On the front of each hip of a humanoid robot, eight screw heads and a cable channel lie open in a flat metal face. A cap has to hide them and keep fingers and dust out.

- It sits in a recess with a flat floor, 70.4 wide, from 35.2 above the joint's axis to 41.2 below. The metal round it is curved: the recess is about 1.2 mm deep at the top and 3.6 at the bottom, and runs out on both sides, from some 12 above the axis to 30 below. The corner radii are 34.2 above and 17.2 below.
- Nothing behind the face is free for screws or clips.
- It comes off for service and goes back on.
- It takes knocks when the robot falls, but no working load.
- It should match the painted metal round it.
- Quantity: 600 a year.

Since there is no place for screws, the cap is held by adhesive tape that peels for service. That asks for a flat back and a light piece. PC-ABS is tough enough for knocks and takes paint. With 600 a year and a shape without undercuts, a small two-part mould pays.

The cap is a solid plate 2.6 mm thick, so it needs no ribs that would show as sink marks. It follows the recess with 0.4 mm all round, and at the middle of each rounded corner at least 1 mm of it is sunk, so the metal and not the tape takes a sideways push. On both sides, where the recess runs out, some 40 mm of the edge stands open, with a gap of up to 0.4 mm under it. A blow can catch it there and start the tape peeling, so the cap is checked after each fall. The sunk edge narrows slightly towards the back, as draft. The 1.6 mm in front of that edge slopes inward by 2.3 mm, which lets a striking edge slide off where it stands proud; at the bottom the metal stands 1 mm further out than the cap. The gate lies on the bottom edge, which is sunk deepest, so its mark is hidden.

The part in CadQuery (millimetres):

```python
"""Hip cap."""

import cadquery as cq

CAP_SUNK = 1
CAP_T = 2.6
KNEE_CAP_D = 70
CAP_PLAY = 0.2


def shield(grow=0):
    """The outline of the hip's front cap."""
    r = KNEE_CAP_D / 2 + grow
    return (
        cq.Sketch()
        .push([(0, -3)])
        .rect(2 * r, 2 * r + 6)
        .reset()
        .vertices("<Y")
        .fillet(r - 18)
        .reset()
        .vertices(">Y")
        .fillet(r - 1)
        .reset()
    )


sections = [
    shield(grow).moved(cq.Location(cq.Vector(0, 0, z)))
    for z, grow in ((0, -CAP_PLAY - 0.05), (CAP_SUNK, -CAP_PLAY), (CAP_T, -2.5))
]
cap = cq.Workplane("XY").placeSketch(*sections).loft(ruled=True)

result = cap
```
